A hobby servo needs its underside closed, its control board protected and its lead gripped. All positions are from the case centre on the table, y toward the lead, z up, in mm.

- The case above is 20×40.5 with R1.5 corners. Its seam is at z4.9, with a recess 0.7 high and 0.55 inset. Over the lead the end wall stays whole down to the seam, 5.8 wide.
- Four Ø2 screws at (±7.8, ±18.05) clamp the case. Their heads, Ø3.8×1.66, stand on the table and bear upward at z1.66.
- The board's underside is at z3.7; it is 17 wide, but 11 beyond y±15.7, to pass the screw posts. Soldered ends reach down to z2.8, and the lead's wires under the board to z2.15. The board must not drop in a knock.
- The lead leaves at x0, z3.35 through the +y end, in a soft relief with a neck 6 wide and 3.5 high. Squeeze it by about a tenth against the case above.
- Dust should not get in easily.
- 200,000 are needed a year.

This is a shallow tray, moulded in PA6-GF30 with all its detail along the pull. Its floor is 1 mm thick, with its inner face at z1.8, so the soldered ends keep 1 mm of air and the lead's insulated wires 0.35 mm.

A 0.7 mm lip enters the case recess with 0.1 mm play a side. It locates the cover and makes dust turn a corner.

The screw heads sit in open corner recesses, where a full counterbore would leave a sliver of outer wall. Over each head a solid post rises 3.9 mm to the case and takes the clamping load. Pads round the posts keep 1 mm of plastic over the rest of each recess. The heads stand 0.8 mm proud of the underside.

Six ledges rise to 0.2 mm below the board's long edges. They catch it in a knock but do not press on it when the case closes.

The lead notch is 6 mm wide at the floor and open at the top, so the relief slides in. From floor to seam is 3.1 mm, which squeezes the 3.5 mm neck by 11%.

The model, in build123d:

```python
"""Bottom cover."""

import math
from build123d import *

CASE_W, CASE_L, CASE_R = 20, 40.5, 1.5
WALL = 1.15
DRAFT = 0.5
COVER_DRAFT = 1
BASE_Z = 0.8
LOWER_SEAM_Z = 4.9
LIP_H, LIP_PLAY, LIP_LEAD_IN = 0.7, 0.1, 0.15  # stepped lip that enters the case's recess
LOWER_SKIRT = 0.55
ROOT_R = 0.3  # inside corners of the mouldings
SCREW_X, SCREW_Y = 7.8, 18.05
SCREW_HEAD_H = 1.66
SCREW_CLEAR_D = 2.2
POST_D = 3.8
CORNERS = [(sx * SCREW_X, sy * SCREW_Y) for sx in (1, -1) for sy in (1, -1)]
MOTOR_L = 16
MOTOR_Z = 20.5
BOARD_T = 0.8
BOARD_Z = MOTOR_Z - MOTOR_L - BOARD_T
FLOOR_Z, BASE_EDGE_R = 1.8, 0.6
HEAD_RECESS_D, HEAD_PAD_D = 4.2, 5.6
LEDGE_X, LEDGE_T, LEDGE_Y, LEDGE_GAP = 7.9, 0.9, (-14, 0, 14), 0.2  # they catch the board in a knock
NOTCH_W = 6
ON_BASE = (Align.CENTER, Align.CENTER, Align.MIN)


def level(z):
    return Plane.XY.offset(z)


def lean(height, draft=DRAFT):
    """How far a drafted wall moves in over that height."""
    return height * math.tan(math.radians(draft))


def edges_at(builder, z, d=None):
    """The edges that lie at height z; with d, only the circle of about that diameter."""
    found = builder.edges().filter_by(lambda e: all(abs((e @ t).Z - z) < 0.001 for t in (0, 0.5, 1)))
    return found if d is None else found.filter_by(GeomType.CIRCLE).filter_by(lambda e: abs(2 * e.radius - d) < 0.3)


def case_outline(inset=0):
    """The plan of the case, set in by that much all round."""
    with BuildSketch() as outline:
        RectangleRounded(CASE_W - 2 * inset, CASE_L - 2 * inset, max(CASE_R - inset, 0.6))
    return outline.sketch


def case_room(inset, post_d=POST_D):
    """The plan of the room inside the case, between the four screw posts."""
    with BuildSketch() as room:
        Rectangle(CASE_W - 2 * inset, CASE_L - 2 * inset)
        with Locations(*[(x + math.copysign(post_d / 2, x), y + math.copysign(post_d / 2, y)) for x, y in CORNERS]):
            RectangleRounded(2 * post_d, 2 * post_d, post_d / 2, mode=Mode.SUBTRACT)
    return room.sketch


def drafted_room(inset, mouth_z, floor_z):
    """That room as a solid, narrowing from its mouth to its floor, which it meets in a radius."""
    narrower = lean(abs(floor_z - mouth_z))
    with BuildPart() as room:
        loft([level(mouth_z) * case_room(inset), level(floor_z) * case_room(inset + narrower, POST_D + 2 * narrower)], ruled=True)
        fillet(edges_at(room, floor_z), ROOT_R)
    return room.part


def peg(d, z0, z1, places=((0, 0),), draft=DRAFT, mode=Mode.ADD):
    """Drafted round bosses or holes of the part being built: d across at z0, narrowing toward z1."""
    with Locations(*[Location((x, y, z0), (0 if z1 > z0 else 180, 0, 0)) for x, y in places]):
        if draft:
            Cone(d / 2, d / 2 - lean(abs(z1 - z0), draft), abs(z1 - z0), align=ON_BASE, mode=mode)
        else:
            Cylinder(d / 2, abs(z1 - z0), align=ON_BASE, mode=mode)


lip_top = LOWER_SEAM_Z + LIP_H
with BuildPart() as cover:
    extrude(level(LOWER_SEAM_Z) * case_outline(), amount=BASE_Z - LOWER_SEAM_Z, taper=COVER_DRAFT)
    fillet(cover.edges().group_by(Axis.Z)[0], BASE_EDGE_R)

    # Lip and room
    extrude(level(LOWER_SEAM_Z) * case_outline(LOWER_SKIRT + LIP_PLAY), amount=LIP_H)
    chamfer(cover.edges().group_by(Axis.Z)[-1], LIP_LEAD_IN)
    add(drafted_room(WALL, lip_top, FLOOR_Z), mode=Mode.SUBTRACT)

    # Open corner recesses for the screw heads, with a pad over each
    with BuildSketch(level(FLOOR_Z)):
        add(case_outline(LOWER_SKIRT))
        add(case_room(0, HEAD_PAD_D), mode=Mode.SUBTRACT)
    extrude(amount=SCREW_HEAD_H - BASE_Z)
    with BuildSketch(level(0)):
        Rectangle(CASE_W + 1, CASE_L + 1)
        add(case_room(-0.5, HEAD_RECESS_D), mode=Mode.SUBTRACT)
    extrude(amount=SCREW_HEAD_H, mode=Mode.SUBTRACT)
    peg(SCREW_CLEAR_D + 2 * lean(lip_top), lip_top, 0, CORNERS, mode=Mode.SUBTRACT)

    # Ledges under the board and the notch for the strain relief
    with BuildSketch(level(FLOOR_Z)):
        reach = (CASE_W - WALL) / 2
        with Locations(*[(0, y) for y in LEDGE_Y]):
            with GridLocations(LEDGE_X + reach, 0, 2, 1):
                Rectangle(reach - LEDGE_X, LEDGE_T)
    extrude(amount=BOARD_Z - LEDGE_GAP - FLOOR_Z, taper=DRAFT)
    with BuildSketch(level(lip_top)):
        with Locations((0, CASE_L / 2)):
            Rectangle(NOTCH_W + 2 * lean(lip_top - FLOOR_Z), 3 * WALL)
    extrude(amount=FLOOR_Z - lip_top, taper=DRAFT, mode=Mode.SUBTRACT)

result = cover.part
```
